This is the frame of a tree-climbing robot's gripper. Datum: sole z 0, gripper axis, x toward the body; millimetres.

- Four cranks, 10 wide, turn on 2.5 x 20 pins at radius 27, z 21, at 45, 135, 225 and 315 degrees. Their springs press inward at radius 24, z 35 to 42.
- Beside each, a feeler swings 20 degrees down and 13 up on a 3 mm pin: radius 21, z 4, 11 sideways toward y 0. Its switch stands at radius 30.
- Actuator, turned 45 degrees: 12 square from z 46, 15 x 18 case above, 4 mm eye at z 124; 42 N. Its pushing plate, 29 across, runs between z 9.6 and 43.4.
- The body's jaw takes x 25, z 35 to 48; screws at x 20.5, y ±4.5. Opposite, screws at z 40, y ±4.5 hold a tilt board on the front gripper, and an eye with 17.2 N of payload on the rear one.
- A lock wire leaves at z 44.
- A plug 13 x 5, turned with the actuator, sinks 1 into the roof at x -13.1, y 13.1.
- Sleeves of 5.6 pass at y 14.5, z 103.5 and y -14.5, z 53.
- Load 23.5 N along x. Outdoors, dry. Twenty yearly.

Cranks, feelers, switches and actuator must all keep their places to one another, so one PA12 powder print carries them. Twenty a year would not pay for a mould.

Each crank runs between two legs 5.8 thick and 10.4 apart, reamed in line to 2.55 for the pin. The legs reach down to form the sole. Ribs stand out to radius 30 for the switches, and a two-sloped lug ends each feeler's swing.

A tower holds the actuator in a 12.3 square seat up to z 80. Above that, two straps 2.8 thick leave the wider case open. At the eye, 42 N over 2 × 2.8 × (10 − 4.2) mm², less 1.6 mm² for the cut corners, is 1.4 MPa. The tower's corners are cut off, which leaves the passing sleeve 1.4.

The jaw grips a 3 mm roof and skirt, thickened by pads where screws bite. The wire turns down over a lip of radius 6. Sloped seats on the skirt take the spring legs.

The model, in build123d:

```python
"""Hub."""

from functools import cache
from math import cos, radians, sin
from build123d import *

M4_CLEAR = 4.2
SMALL_PILOT = 1.7
LARGE_PILOT = 2.3
PIN_FREE = 2.55
LEAD = 0.3  # lead-in chamfer
WIRE_WAY, WIRE_LIP, WIRE_Z = 1.5, 6, 44  # the lock wire's way, the radius of its lip, and the height at which it leaves the hub
HUB_FLAT, HUB_DIAGONAL, HUB_WALL = 25, 24, 3
SKIRT_Z, ROOF_Z = 35, 48
CEILING_Z = ROOF_Z - HUB_WALL
CLAW_ANGLES = (45, 135, 225, 315)
FEELER_SIDES = (-1, 1, -1, 1)  # each feeler lies toward the middle plane
FORK_IN, FORK_OUT = 5.2, 11
LEG_R, LEG_STEP_R, LEG_STEP_Z = 15.5, 18, 25
RIB_R, RIB_Z, RIB_HOLES = 30, 17.5, (31, 39)
PIVOT_A = (27, 21)
PAD_R, PAD_W = 16, 15  # screw pads inside the skirt
SADDLE_SCREW_R, PAD_SCREW_Y, TILT_SCREW_Z = 20.5, 4.5, 40
TILT_BOSS_D, TILT_BOSS_H = 5, 2.5  # they keep the tilt board's pins off the skirt
TOWER_TURN, TOWER_U, TOWER_V, TOWER_CORNER, SLEEVE_Z, TOWER_FLARE = 45, 10.5, 8.5, 4.4, 80, 4
STRAP_W, STRAP_T, EYE_Z, TOWER_Z = 10, 2.8, 124, 130
PLUG_V = 18.5
PLUG_SIZE = (13, 5, 14)
PLUG_SINK = 1
L12_TUBE = 12
SKIRT_SEAT = (1.5, 7)  # slope on the skirt, on which the leg of a crank's spring bears
FEELER_PIVOT = (21, 4)
FEELER_ROOT_R = 4
FEELER_TOP = 7
FEELER_DOWN, FEELER_UP = 20, -13  # free, the tips hang 29 below the sole; the switch makes when the bark has lifted them 6 degrees
FEELER_SEAT = 2.98
SWITCH_PEG_Z = 24.5


def polar(length, angle, start=(0, 0)):
    return (start[0] + length * cos(radians(angle)), start[1] + length * sin(radians(angle)))


def turned(point, angle, shift=(0, 0)):
    x, y = point
    return (shift[0] + x * cos(radians(angle)) - y * sin(radians(angle)), shift[1] + x * sin(radians(angle)) + y * cos(radians(angle)))


def side(y):
    """The x-z plane at y; what is extruded from it grows toward -y."""
    return Plane.XZ.offset(-y)


def level(z):
    return Plane.XY.offset(z)


def hole(at, along, d, depth, lead=0):
    """Cuts a hole into the part in hand, with a lead-in at its mouth."""
    mouth = Plane(at, z_dir=along)
    drill = Solid.make_cylinder(d / 2, depth, mouth)
    add(drill.fuse(Solid.make_cone(d / 2 + lead, d / 2, lead, mouth)) if lead else drill, mode=Mode.SUBTRACT)


def peg(at, along, d, length):
    add(Solid.make_cylinder(d / 2, length, Plane(at, z_dir=along)))


def brick(xs, ys, zs, mode=Mode.ADD):
    (x0, x1), (y0, y1), (z0, z1) = sorted(xs), sorted(ys), sorted(zs)
    add(Solid.make_box(x1 - x0, y1 - y0, z1 - z0, Plane((x0, y0, z0))), mode=mode)


def both(size):
    return (-size / 2, size / 2)


FORK_MID = (FORK_IN + FORK_OUT) / 2
FORK_HOLES = ((PIVOT_A, PIN_FREE), (FEELER_PIVOT, FEELER_SEAT))


@cache
def fork(feeler_side):
    """Two legs with their ribs, about one claw's plane."""
    with BuildPart() as part:
        for hand in (-1, 1):
            with BuildSketch(side(hand * FORK_MID)) as leg:
                Polygon((LEG_R, 0), (HUB_DIAGONAL, 0), (HUB_DIAGONAL, RIB_Z), (RIB_R, RIB_Z), (RIB_R, CEILING_Z), (LEG_STEP_R, CEILING_Z),
                        (LEG_STEP_R, LEG_STEP_Z), (LEG_R, LEG_STEP_Z), align=None)
                fillet([v for v in leg.vertices() if v.Y < 1 or v.X > RIB_R - 1], 1)
            extrude(amount=(FORK_OUT - FORK_IN) / 2, both=True)
        # The lug whose two slopes end the feeler's swing
        inner = turned((-FEELER_ROOT_R, FEELER_TOP), -FEELER_DOWN, FEELER_PIVOT)
        outer = turned((FEELER_ROOT_R, FEELER_TOP), -FEELER_UP, FEELER_PIVOT)
        ridge = polar(FEELER_TOP / cos(radians(FEELER_DOWN - FEELER_UP) / 2), 90 - (FEELER_DOWN + FEELER_UP) / 2, FEELER_PIVOT)
        with BuildSketch(side(feeler_side * (FORK_OUT + 1))):
            Polygon(inner, ridge, outer, (HUB_DIAGONAL, outer[1] + 4), (LEG_STEP_R, outer[1] + 4), align=None)
        extrude(amount=2, both=True)
        for hand in (-1, 1):
            for (r, z), d in FORK_HOLES:
                hole((r, hand * FORK_OUT, z), (0, -hand, 0), d, FORK_OUT - FORK_IN, LEAD)
            for z in RIB_HOLES:
                hole((RIB_R, hand * FORK_MID, z), (-1, 0, 0), SMALL_PILOT, RIB_R - HUB_DIAGONAL)
        hole((RIB_R, feeler_side * FORK_MID, SWITCH_PEG_Z), (-1, 0, 0), 1.7, 2)
    return part.part


def tower_outline(grow=0):
    u, v = TOWER_U + grow, TOWER_V + grow
    across, along = TOWER_V - TOWER_CORNER + 0.4 * grow, TOWER_U - TOWER_CORNER + 0.4 * grow
    return [(u, across), (along, v), (-along, v), (-u, across), (-u, -across), (-along, -v), (along, -v), (u, -across)]


def tower():
    """Sleeve, straps and cable eye, with the actuator's eye along x."""
    with BuildPart() as part:
        for angle in (0, 30, 60, 90):
            with BuildSketch(level(ROOF_Z + TOWER_FLARE * (1 - cos(radians(angle))))):
                Polygon(*tower_outline(TOWER_FLARE * (1 - sin(radians(angle)))), align=None)
        loft(ruled=True)
        with BuildSketch(level(ROOF_Z + TOWER_FLARE)):
            Polygon(*tower_outline(), align=None)
        extrude(amount=TOWER_Z - ROOF_Z - TOWER_FLARE)
        with BuildSketch(Plane.YZ) as window:
            with Locations((0, SLEEVE_Z)):
                Rectangle(4 * TOWER_V, TOWER_Z, align=(Align.CENTER, Align.MIN))
            with Locations((0, TOWER_Z)):
                SlotOverall(2 * (TOWER_Z - SLEEVE_Z), STRAP_W, rotation=90, align=(Align.MAX, Align.CENTER), mode=Mode.SUBTRACT)
        extrude(amount=TOWER_U, both=True, mode=Mode.SUBTRACT)
        brick(both(2 * (TOWER_U - STRAP_T)), both(4 * TOWER_V), (SLEEVE_Z, TOWER_Z), Mode.SUBTRACT)
        hole((-TOWER_U, 0, EYE_Z), (1, 0, 0), M4_CLEAR, 2 * TOWER_U, LEAD)
        eye = (TOWER_V + 3.2, ROOF_Z + 4.5)
        with BuildSketch(Plane.YZ):
            with Locations(eye):
                Circle(3.6)
                Circle(1.6, mode=Mode.SUBTRACT)
        extrude(amount=1, both=True)
    return part.part


with BuildPart() as hub:
    with BuildSketch(level(SKIRT_Z)) as outline:
        Rectangle(2 * HUB_FLAT, 2 * HUB_FLAT)
        Rectangle(2 * HUB_DIAGONAL, 2 * HUB_DIAGONAL, rotation=45, mode=Mode.INTERSECT)
    extrude(amount=ROOF_Z - SKIRT_Z)
    chamfer(hub.edges().group_by(Axis.Z)[-1], 0.6)
    with BuildSketch(level(SKIRT_Z)):
        Rectangle(2 * (HUB_FLAT - HUB_WALL), 2 * (HUB_FLAT - HUB_WALL))
        Rectangle(2 * (HUB_DIAGONAL - HUB_WALL), 2 * (HUB_DIAGONAL - HUB_WALL), rotation=45, mode=Mode.INTERSECT)
    extrude(amount=CEILING_Z - SKIRT_Z, mode=Mode.SUBTRACT)
    for hand in (-1, 1):
        brick((hand * PAD_R, hand * (HUB_FLAT - 1)), both(PAD_W), (SKIRT_Z, CEILING_Z))
    add(Rot(0, 0, TOWER_TURN) * tower())
    # Square seat for the actuator's tube, with a lead-in
    with BuildSketch(level(CEILING_Z)):
        Rectangle(L12_TUBE + 0.3, L12_TUBE + 0.3, rotation=TOWER_TURN)
    extrude(amount=SLEEVE_Z - CEILING_Z, mode=Mode.SUBTRACT)
    for z, grow in ((SLEEVE_Z - 0.6, 0.3), (SLEEVE_Z, 1.5)):
        with BuildSketch(level(z)):
            Rectangle(L12_TUBE + grow, L12_TUBE + grow, rotation=TOWER_TURN)
    loft(mode=Mode.SUBTRACT)
    with BuildSketch(level(ROOF_Z)):
        with Locations(turned((0, PLUG_V), TOWER_TURN)):
            Rectangle(PLUG_SIZE[0] + 0.2, PLUG_SIZE[1] + 0.2, rotation=TOWER_TURN)
    extrude(amount=-PLUG_SINK, mode=Mode.SUBTRACT)
    for hand in (-1, 1):
        hole((SADDLE_SCREW_R, hand * PAD_SCREW_Y, ROOF_Z), (0, 0, -1), LARGE_PILOT, ROOF_Z - SKIRT_Z, LEAD)
        peg((-HUB_FLAT, hand * PAD_SCREW_Y, TILT_SCREW_Z), (-1, 0, 0), TILT_BOSS_D, TILT_BOSS_H)
        hole((-HUB_FLAT - TILT_BOSS_H, hand * PAD_SCREW_Y, TILT_SCREW_Z), (1, 0, 0), SMALL_PILOT, HUB_FLAT + TILT_BOSS_H - PAD_R, LEAD)
    # The lock wire's way, and the round lip over which it turns down to the pushing plate
    hole((HUB_FLAT, 0, WIRE_Z), (-1, 0, 0), WIRE_WAY, HUB_FLAT - PAD_R)
    with BuildSketch(side(0)):
        with Locations((PAD_R + WIRE_LIP, WIRE_Z - WIRE_WAY / 2 - WIRE_LIP)):
            Rectangle(WIRE_LIP, WIRE_LIP + WIRE_WAY / 2, align=(Align.MAX, Align.MIN))
            Circle(WIRE_LIP, mode=Mode.SUBTRACT)
    extrude(amount=WIRE_WAY / 2 - 0.1, both=True, mode=Mode.SUBTRACT)
    with BuildSketch(side(0)):
        Polygon((HUB_DIAGONAL - SKIRT_SEAT[0], SKIRT_Z), (HUB_DIAGONAL, SKIRT_Z), (HUB_DIAGONAL, SKIRT_Z + SKIRT_SEAT[1]), align=None)
    seat = extrude(amount=FORK_IN, both=True, mode=Mode.PRIVATE)
    add([Rot(0, 0, angle) * seat for angle in CLAW_ANGLES], mode=Mode.SUBTRACT)
    add([Rot(0, 0, angle) * fork(feeler_side) for angle, feeler_side in zip(CLAW_ANGLES, FEELER_SIDES)])

result = hub.part
```
